At the end of a drink mixing arm, this upright part carries the suction tube's holder. It also gives workshop users a place to bolt on tools of their own.

- Datum: the middle of the bracket face behind it. The bracket is 55 mm wide and 21 mm high. The bracket is held by four M2 screws on a 16 mm circle, at 45 degrees to the upright.
- A 6.5 mm hose crosses part and bracket at the datum, sloping 45 degrees downward. The bracket is 1.5 mm thick there.
- The tube's holder is a block with two M3 threads at x ±10, y −35. A shelf lies against the part's lower edge at y −40.
- Users' tools have M3 holes at 10 mm pitch.
- When parked, the lowest 7 mm dip into a tumbler, where 60 mm of width is free.
- Load: 50 g in the tube, 24 mm in front of the bracket face.
- 300 a year.

Users want a grid of holes and the hose wants a slot, and both suit a flat plate. It is laser-cut from 3 mm ABS, 50 x 80 mm; the 50 mm width goes into the tumbler with 5 mm to spare on each side.

Twenty-two 3.2 mm holes run round the rim at 10 mm pitch. Two in the bottom row hold the tube's block, which covers the one between them. The bracket covers four at mid-height, which leaves fifteen. The two in the bottom corners dip into the tumbler when the arm parks, so a tool there could strike its rim; the other thirteen are free for tools.

A hose at 45 degrees needs more height than its diameter: 6.5 x 1.41, plus 4.5 mm for plate and bracket, makes 13.7 mm. The upright slot is therefore 15.5 x 7.2 mm. The bracket's four M2 holes sit at 45 degrees beside it; if they sat upright, two would run into the slot. Four more M2 holes lie above.

The part in FreeCAD (millimetres):

```python
"""Head plate."""

import math
import FreeCAD as App
import Part
from FreeCAD import Vector

SHEET = 3  # black ABS
M2_HOLE, M3_HOLE = 2.2, 3.2
CORNER = 2
GRID = 10
HORN_PCD = 16
HEAD_PLATE, HEAD_GRID = (50, 80), (5, 8)
HEAD_SMALL_HOLES = [(x, y) for x in (-8, 8) for y in (13, 21)]
HOSE_SLOT = (15.5, 7.2)  # the hose crosses head plate and bracket at 45 degrees
PIN = 2.54


def around(d, count, start=0):
    return [(d / 2 * math.cos(a := math.radians(start + 360 / count * k)), d / 2 * math.sin(a)) for k in range(count)]


def row(count, pitch=PIN):
    return [pitch * (k - (count - 1) / 2) for k in range(count)]


def slot(length, width, height):
    """Slot along y, centred on the origin."""
    r = width / 2
    y = length / 2 - r
    outline = Part.Wire([
        Part.LineSegment(Vector(r, -y, 0), Vector(r, y, 0)).toShape(),
        Part.Arc(Vector(r, y, 0), Vector(0, y + r, 0), Vector(-r, y, 0)).toShape(),
        Part.LineSegment(Vector(-r, y, 0), Vector(-r, -y, 0)).toShape(),
        Part.Arc(Vector(-r, -y, 0), Vector(0, -y - r, 0), Vector(r, -y, 0)).toShape(),
    ])
    return Part.Face(outline).extrude(Vector(0, 0, height))


SKEW_HOLES = around(HORN_PCD, 4, 45)

across, down = (row(n, GRID) for n in HEAD_GRID)
rim = [(x, y) for x in across for y in down if x in (across[0], across[-1]) or y in (down[0], down[-1])]

width, length = HEAD_PLATE
plate = Part.makeBox(width, length, SHEET, Vector(-width / 2, -length / 2, 0))
plate = plate.makeFillet(CORNER, [e for e in plate.Edges if e.BoundBox.ZLength > SHEET / 2])

cuts = [slot(*HOSE_SLOT, SHEET)]
cuts += [Part.makeCylinder(M3_HOLE / 2, SHEET, Vector(x, y, 0)) for x, y in rim]
cuts += [Part.makeCylinder(M2_HOLE / 2, SHEET, Vector(x, y, 0)) for x, y in SKEW_HOLES + HEAD_SMALL_HOLES]

result = plate.cut(cuts)
Part.show(result)
```
